Please design the hand grip that works a safe's bolts: a quarter turn from upright to level, then a pull to open the door.

The datum is the door's outer face. A spindle of 11.95 diameter stands 34.8 out of it. Round the spindle an 18 mm bush stands out 5, and a 1 mm trim sheet covers the face. A 2 x 30 spring pin crosses the spindle upright, 16 out. It is the fuse: it shears at 17 N m and must then be punched out and replaced. The grip itself must survive that torque, even from one end.

A round keypad, 101.6 across, is centred 100 to the side and stands up to 33.2 out. The grip may stand 60 out. Normal effort is below 3 N m.

2,000 a year. There is money for one small die.

At 2,000 a year a zinc die casting earns its tool: a hollow hub with a bar would take long milling from solid.

A bar 124 long gives an easy grip, but when level it reaches over the keypad. So it sits high on a 36 mm hub, with its underside 36 out from the door, 2.8 above the keypad's highest point. The whole stands 44 out.

Hub and bar are cored from behind to walls of about 2.5, with draft. A 17 mm boss on ribs holds the spindle in a 12 mm bore. The boss starts 3.3 inside the hub, which clears the bush's end by 0.3.

The 2 mm pin hole runs right through the ribs and both sides of the hub, so a punch can drive out the sheared pieces.

At 17 N m from one end, 273 N acts 44 from the hub. The hollow bar sees about 90 MPa, which zinc alloy bears.

CAD program (CadQuery, mm):

```python
"""Handle, with its bar upright along y. z runs outward from the hub's rear end, which sits 2 out from the door's outer face."""

import cadquery as cq

PIN_D = 12
HUB_D = 36
HANDLE_H = 42
BAR_L = 124
BAR_W = 11
BAR_T = 8
HANDLE_WALL, RIB_T, BOSS_D, BOSS_Z, BORE_Z = 2.5, 3, 17, 3.3, 35
CROSS_PIN_D = 2
CROSS_PIN_Z = 14
PARTING_Z = HANDLE_H - BAR_T


def turned(outline):
    """A round piece from its outline of (radius, z), closed along the axis."""
    points = [(0, outline[0][1]), *outline, (0, outline[-1][1])]
    return cq.Workplane("XZ").polyline(points).close().revolve(360, (0, 0), (0, 1))


def handle_outside():
    plan = (
        cq.Sketch()
        .circle(HUB_D / 2)
        .rect(BAR_W, BAR_L)
        .clean()
        .vertices(cq.selectors.BoxSelector((-BAR_W, -BAR_L, -1), (BAR_W, BAR_L, 1)))
        .fillet(2.5)
    )
    hub = cq.Workplane(obj=cq.Solid.makeCone(HUB_D / 2 - 0.6, HUB_D / 2, PARTING_Z))
    return (
        cq.Workplane("XY", origin=(0, 0, PARTING_Z))
        .placeSketch(plan)
        .extrude(BAR_T, taper=1.5)
        .faces(">Z")
        .edges()
        .fillet(1.5)
        .union(hub)
    )


def handle_casting():
    # Cored from behind to an even wall, with a ribbed boss for the spindle
    floor = HANDLE_H - HANDLE_WALL
    mouth = cq.Workplane("XY").circle(HUB_D / 2 - HANDLE_WALL).extrude(BOSS_Z, taper=3)
    cores = (
        cq.Sketch()
        .circle(HUB_D / 2 - HANDLE_WALL - 0.3)
        .circle(BOSS_D / 2, mode="s")
        .rect(RIB_T, HUB_D, mode="s")
        .clean()
        .vertices(cq.selectors.BoxSelector((-RIB_T, -HUB_D, -1), (RIB_T, HUB_D, 1)))
        .fillet(2)
        .reset()
        .circle(PIN_D / 2 - 0.25)
    )
    hub_cores = (
        cq.Workplane("XY", origin=(0, 0, BOSS_Z))
        .placeSketch(cores)
        .extrude(floor - BOSS_Z, taper=1)
    )
    slot_y = ((BAR_L + HUB_D) / 2 - 1) / 2
    bar_cores = (
        cq.Workplane("XY", origin=(0, 0, PARTING_Z))
        .pushPoints([(0, -slot_y), (0, slot_y)])
        .slot2D((BAR_L - HUB_D) / 2 - 2 * HANDLE_WALL, BAR_W - 2 * HANDLE_WALL, 90)
        .extrude(floor - PARTING_Z, taper=3)
    )
    return (
        handle_outside()
        .cut(mouth)
        .cut(hub_cores)
        .cut(bar_cores)
        .edges()
        .filter(lambda e: abs(e.Center().z - floor) < 0.01)
        .fillet(0.8)
    )


cross_pin = (
    cq.Workplane("XZ", origin=(0, 0, CROSS_PIN_Z))
    .circle(CROSS_PIN_D / 2)
    .extrude(HUB_D, both=True)
)

result = (
    handle_casting()
    .cut(turned([(PIN_D / 2, 0), (PIN_D / 2, BORE_Z), (1, BORE_Z + 3)]))
    .cut(cross_pin)  # right through the ribs, so that a punch drives the pin out
)
```
